The innermost of three nested drives in a robot wrist, this shaft turns the tool flange through mitre gears. Distances are in mm rearward from the mitre gears' apex.

- Front: a mitre gear of 20 teeth, module 2, face 9, from 16.5 to 34, bored for an involute spline of 27 teeth, module 0.5, pressure angle 20°. It must be clamped without rocking, against a ground spacer nominally 8 long that sets its tooth play.
- A needle bearing for a 17 mm shaft lies from 43 to 55. Its needles run directly on this part.
- A tube surrounds the part from 23 to 155 and turns independently; behind the needles its bore is 19.
- Rear: ball bearing 6902 from 159 to 166, already fixed in its plate, which slides on from behind. It must hold the part both ways.
- Lip seal for 15 mm from 177.5 to 184.5; coupling bore 14, keyed 5 × 5, from 188 to 207.
- Torque 12 N m, 22 at peak.
- Yearly need: 150.

All that lies ahead of the rear bearing has to pass through the tube and needles from behind, so the diameters fall toward the front: 17 mm along the tube, then a 14.46 mm spline. The 17 mm length runs 1 mm clear of the tube and is hardened and ground where the needles run.

A shoulder at 42 mm backs the spacer and gear. An M6 screw in the shaft's end clamps them. The shaft stops 0.5 mm short of the gear's face, so the washer bears on the gear. A 6.5 mm groove behind the spline lets the hob run out.

At the rear, the bearing slides onto a 14.99 mm journal up to the 17 mm shoulder, and a circlip holds its other side.

The groove behind the spline is weakest. At 22 N m the gear's teeth push sideways with 1.3 kN, 16.8 mm from the apex. At the groove's rear end, 38.5 mm from the apex, that bends the 12.1 mm core with 28 N m: 163 MPa, or 197 with the torsion. The screw's pull adds less than 200. The keyseat's 11 mm core bears only torsion, 84 MPa. Quenched and tempered 42CrMo4 yields at 750 MPa, so no peak bends it for good, and it takes a locally hardened race. But the bending reverses as the shaft turns, and the groove's rear corner, drawn sharp, about doubles it: 178 MPa at 12 N m, 326 at 22. Of its 1000 MPa strength, this steel endures about half in reversed bending, 375 as turned, and some 320 under the screw's pull. That is ample at 12 N m but leaves nothing at the peaks, so the corner must get a radius of 1 mm, which brings them down to about 260. The hob still clears it. The shaft is turned, splined by hobbing, and ground in one holding so that all seats run true.

The model, in CadQuery:

```python
"""J6 shaft, along z: the mitre gears' apex is the origin and z points forward, so distances rearward are negative."""

import math
import cadquery as cq

SLIP = 0.04  # what a spigot or a hub's seat is under its bore
SLIDE = 0.01
OVERHANG = 0.5  # a hub is longer than its shaft, so that the washer clamps it
SPLINE_MODULE, SPLINE_PLAY, SPLINE_RELIEF = 0.5, 0.02, 6.5  # involute splines, centred on their flanks; the hob runs out in a groove of that width
SPLINE_TEETH = 27
END_PLATE = -159
CLIP_FACE = END_PLATE - 7
CLIP_FLOOR, CLIP_WIDTH = 14.3, 1.1  # DIN 471, for a shaft of 15
MITRE_FRONT, MITRE_BACK = 16.5, 34
MITRE_SPACER = 8
INPUT_END = -207
INPUT_SHOULDER = -187
INPUT_D = 14
COUPLING_GRIP = 19
KEY_WIDTH, KEY_LENGTH, KEY_DEPTH = 5, 16, 3  # DIN 6885
CHAMFER, SHOULDER_CHAMFER = 0.3, 0.2

SHAFT_END = -(MITRE_FRONT + OVERHANG)
SPLINE_END = -(MITRE_BACK - 2)
MITRE_SHOULDER = -(MITRE_BACK + MITRE_SPACER)


def polar(radius, angle):
    return radius * math.cos(math.radians(angle)), radius * math.sin(math.radians(angle))


def tooth_gap(teeth, module, backlash, start, end):
    """The gap on +x between two involute teeth, 20 degrees."""
    pitch, pressure = module * teeth / 2, math.radians(20)
    base, root, tip = pitch * math.cos(pressure), pitch - 1.25 * module, pitch + 1.15 * module

    def flank(radius, side):
        roll = math.acos(min(base / radius, 1))
        half = (math.pi * module / 2 + backlash) / (2 * pitch) + math.tan(roll) - roll - math.tan(pressure) + pressure
        return polar(radius, side * math.degrees(half))

    return (
        cq.Workplane("XY", origin=(0, 0, start))
        .moveTo(*flank(root, -1))
        .lineTo(*flank(base, -1))
        .threePointArc(flank((base + pitch) / 2, -1), flank(pitch, -1))
        .threePointArc(flank((pitch + tip) / 2, -1), flank(tip, -1))
        .lineTo(*flank(tip, 1))
        .threePointArc(flank((pitch + tip) / 2, 1), flank(pitch, 1))
        .threePointArc(flank((base + pitch) / 2, 1), flank(base, 1))
        .lineTo(*flank(root, 1))
        .close()
        .extrude(end - start)
    )


# The turned shaft, with the grooves of the circlip and of the spline's hob
input_r = INPUT_D / 2
journal_r = (15 - SLIDE) / 2
race_r = (17 - SLIDE) / 2
land_r = (SPLINE_MODULE * (SPLINE_TEETH + 2) - SLIP) / 2
relief_r = (SPLINE_MODULE * (SPLINE_TEETH - 2.5) - 0.15) / 2

shaft = (
    cq.Workplane("XZ")
    .polyline([
        (0, INPUT_END),
        (input_r - CHAMFER, INPUT_END),
        (input_r, INPUT_END + CHAMFER),
        (input_r, INPUT_SHOULDER),
        (journal_r - SHOULDER_CHAMFER, INPUT_SHOULDER),
        (journal_r, INPUT_SHOULDER + SHOULDER_CHAMFER),
        (journal_r, CLIP_FACE - CLIP_WIDTH),
        (CLIP_FLOOR / 2, CLIP_FACE - CLIP_WIDTH),
        (CLIP_FLOOR / 2, CLIP_FACE),
        (journal_r, CLIP_FACE),
        (journal_r, END_PLATE),
        (race_r - CHAMFER, END_PLATE),
        (race_r, END_PLATE + CHAMFER),
        (race_r, MITRE_SHOULDER - CHAMFER),
        (race_r - CHAMFER, MITRE_SHOULDER),
        (land_r, MITRE_SHOULDER),
        (land_r, SPLINE_END - SPLINE_RELIEF),
        (relief_r, SPLINE_END - SPLINE_RELIEF),
        (relief_r, SPLINE_END),
        (land_r, SPLINE_END),
        (land_r, SHAFT_END - CHAMFER),
        (land_r - CHAMFER, SHAFT_END),
        (0, SHAFT_END),
    ])
    .close()
    .revolve(360, (0, 0, 0), (0, 1, 0))
)

# M6 tapped hole for the end screw, ending in the drill's point
TAP_D, TAP_DEPTH = 6, 14
DRILL_D, DRILL_DEPTH = 5, 16
tapped = (
    cq.Workplane("XZ", origin=(0, 0, SHAFT_END))
    .polyline([
        (0, 1),
        (TAP_D / 2, 1),
        (TAP_D / 2, -TAP_DEPTH),
        (DRILL_D / 2, -TAP_DEPTH),
        (DRILL_D / 2, -DRILL_DEPTH),
        (0, -DRILL_DEPTH - 0.3 * DRILL_D),
    ])
    .close()
    .revolve(360, (0, 0, 0), (0, 1, 0))
)
shaft = shaft.cut(tapped)

# Involute spline, with one of the shaft's teeth on +x
gap = tooth_gap(SPLINE_TEETH, SPLINE_MODULE, SPLINE_PLAY, SPLINE_END, SHAFT_END).val()
gaps = (
    cq.Workplane("XY")
    .polarArray(0, 180 / SPLINE_TEETH, 360, SPLINE_TEETH)
    .eachpoint(lambda loc: gap.moved(loc))
)
shaft = shaft.cut(gaps)

# Seat of the parallel key, on the +x side
key_floor = cq.Plane(
    origin=(input_r - KEY_DEPTH, 0, INPUT_END + COUPLING_GRIP / 2),
    xDir=(0, 0, 1),
    normal=(1, 0, 0),
)
key_seat = cq.Workplane(key_floor).slot2D(KEY_LENGTH, KEY_WIDTH).extrude(KEY_DEPTH + 1)

result = shaft.cut(key_seat)
```
